An engine flywheel turns an alternator's rotor through a pack of four equal discs. The pack also carries the rotor's front end, yet has to give way when engine and alternator don't line up perfectly. Design the disc.

Everything is centred on the shaft.
- Flywheel, SAE 14: recess 466.7 mm; eight M12 bolts on 438.15 mm, 45° apart.
- Rotor: ground journal of 110 mm; eight M20 bolts on 194 mm, in line with the flywheel's. They clamp the pack against a face 240 mm in diameter, which has a 1.5 mm chamfer.
- Torque for the pack: 2,690 N m steady, up to 26 kN m for an instant in a short circuit.
- Weight on the pack: 2.4 kN, turning at 1,500 rpm.
- The rotor must run true without adjustment.

We need 2,000 discs a year.

The disc must be stiff in its plane and soft across it, so it is thin: 1.5 mm of spring steel. Four of them bend 16 times as easily as one 6 mm plate, and carry the same torque.

Shear is highest where the discs leave the clamping face, at the chamfer's edge, 118.5 mm from the axis. With 6 mm in all, 26 kN m gives 26,000 / (2π x 0.1185² x 0.006) = 49 MPa, and the steady torque 5 MPa. Bending is what calls for spring steel, since it comes back with every turn.

The rim is 466.65 mm and the bore 110.06 mm, which leaves 0.05 and 0.06 mm of play. These two fits centre the rotor on the flywheel, so rim and bore are ground true to each other, a pack at a time, after cutting. The bolt holes have ordinary clearance, 13.5 and 21 mm, because the steady torque is carried by friction. Above about 14 kN m the pack slips until its bolts bear, which a short circuit may cause. Edges are brushed, so that no burr starts a crack.

The model, in CadQuery:

```python
"""Coupling disc."""

import cadquery as cq

CLEAR = {3: 3.2, 3.5: 3.7, 5: 5.5, 6: 6.6, 8: 9, 10: 11, 12: 13.5, 20: 21}  # ISO 273 clearance holes
HUB_BOLT_M = 20
DISC_D = 466.65
DISC_HOLE_D = 13.5
DISC_HOLE_R = 438.15 / 2
DISC_HOLES = range(0, 360, 45)
DISC_T = 1.5
HUB_BOLT_R, HUB_BOLTS, DISC_PLAY = 97, range(0, 360, 45), 0.06
NOSE_D = 110

result = (
    cq.Workplane("XY")
    .circle(DISC_D / 2)
    .circle((NOSE_D + DISC_PLAY) / 2)
    .extrude(DISC_T)
    .faces(">Z")
    .workplane(origin=(0, 0, 0))
    .polarArray(HUB_BOLT_R, 0, 360, len(HUB_BOLTS))
    .hole(CLEAR[HUB_BOLT_M])
    .faces(">Z")
    .workplane(origin=(0, 0, 0))
    .polarArray(DISC_HOLE_R, 0, 360, len(DISC_HOLES))
    .hole(DISC_HOLE_D)
)
```
